A fitter in wet gloves turns a tube cutter's feed with up to 2 N m. The sleeve under the fingers is to be designed. Its small end, toward the tool, is zero.

- It goes onto a metal knob body whose seat is 30.6 mm across at zero and narrows by 1.3° a side. The seat has ten equally spaced keys, 1.2 mm high and 12 mm long. They are 2.4 mm wide at zero and narrow by 1.3° a side too, to 1.9 mm.
- A shoulder 31.8 mm across stops it at zero.
- At 22.5 mm a metal cap closes the knob. The cap has a rim of 38 mm and a centring lip that reaches 1.3 mm into the sleeve, 34.9 mm across at the rim and 34.5 mm at its tip.
- No rattle and no slip.
- The tool's pouch allows 50 mm across.
- It should carry the label's colour; 50,000 a year.

ABS can be moulded in any label's colour and is tough enough for site use. The sleeve flares from 33 to 38.5 mm so that the hand does not slide off the end, and ten ribs, 1.4 mm high, give wet gloves a hold. Over the ribs it is 41.3 mm across.

The bore is 0.08 mm under the seat, which stops rattle, while ten keyways take the torque. Each lies under a rib, and has to: its floor is at 16.5 mm radius, the same as the sleeve's plain outside at the small end. The rib leaves 1.1 to 1.4 mm of cover there.

The sleeve grips only over the keys' 12 mm. Beyond that the wide end is cored to a 1.7 mm wall between the ribs, which keeps sink marks down and makes room for the cap's lip. It does not rule sink marks out: under the ribs the wall is 3.1 mm, and beside the inner ends of the keyways it reaches 4.2 mm. The mould parts at the wide end, and the ribs run along the pull.

The part in CadQuery (millimetres):

```python
"""Grip."""

from math import radians, tan
import cadquery as cq

GRIP_X = -47
CAP_X = -69.5
SEAT_D = 30.6
SEAT_DRAFT = 1.3
KEY_W, KEY_H, KEY_L, KEY_R = 2.4, 1.2, 12, 0.6  # one under each rib of the grip, which bears on the seat as far as they go
GRIP_WALL = 1.7
GRIP_PRESS = 0.08
GRIP_D, RIB_W = (33, 38.5), (4.6, 5.4)  # at the neck and at the cap
RIBS, RIB_H = 10, 1.4
GRIP_L = GRIP_X - CAP_X


def slope(angle):
    return tan(radians(angle))


def keys(length):
    """The keys between knob body and grip, drafted like the seat."""
    sections = []
    for z in (0, length):
        less = z * slope(SEAT_DRAFT)
        x = SEAT_D / 2 + KEY_H - less - (KEY_H + 1) / 2
        section = cq.Sketch().rect(KEY_H + 1, KEY_W - 2 * less).vertices().fillet(KEY_R).reset()
        sections.append(section.moved(cq.Location(cq.Vector(x, 0, z))))
    key = cq.Workplane("XY").placeSketch(*sections).loft()
    return [key.rotate((0, 0, 0), (0, 0, 1), i * 360 / RIBS) for i in range(RIBS)]


bore, wide = (SEAT_D - GRIP_PRESS) / 2, GRIP_D[1] / 2 - GRIP_WALL
flare = (GRIP_D[1] - GRIP_D[0]) / 2 * (1 - KEY_L / GRIP_L)

sections = []
for z, d, width in zip((0, GRIP_L), GRIP_D, RIB_W):
    rib_r = (width ** 2 / 4 + RIB_H ** 2) / (2 * RIB_H)
    section = (
        cq.Sketch()
        .circle(d / 2)
        .parray(d / 2 + RIB_H - rib_r, 0, 360, RIBS)
        .circle(rib_r)
        .reset()
        .clean()
    )
    sections.append(section.moved(cq.Location(cq.Vector(0, 0, z))))
grip = cq.Workplane("XY").placeSketch(*sections).loft()

# Tapered seat with keyways, and the wide end cored to an even wall
core = (
    cq.Workplane("XZ")
    .polyline([
        (0, 0),
        (bore, 0),
        (bore - KEY_L * slope(SEAT_DRAFT), KEY_L),
        (wide - flare, KEY_L),
        (wide, GRIP_L),
        (0, GRIP_L),
    ])
    .close()
    .revolve(360, (0, 0), (0, 1))
    .edges("%CIRCLE")
    .filter(lambda e: abs(e.radius() - (wide - flare)) < 0.01)
    .fillet(0.5)
)
grip = grip.cut(core)
for key in keys(KEY_L + 1):
    grip = grip.cut(key)

result = grip
```
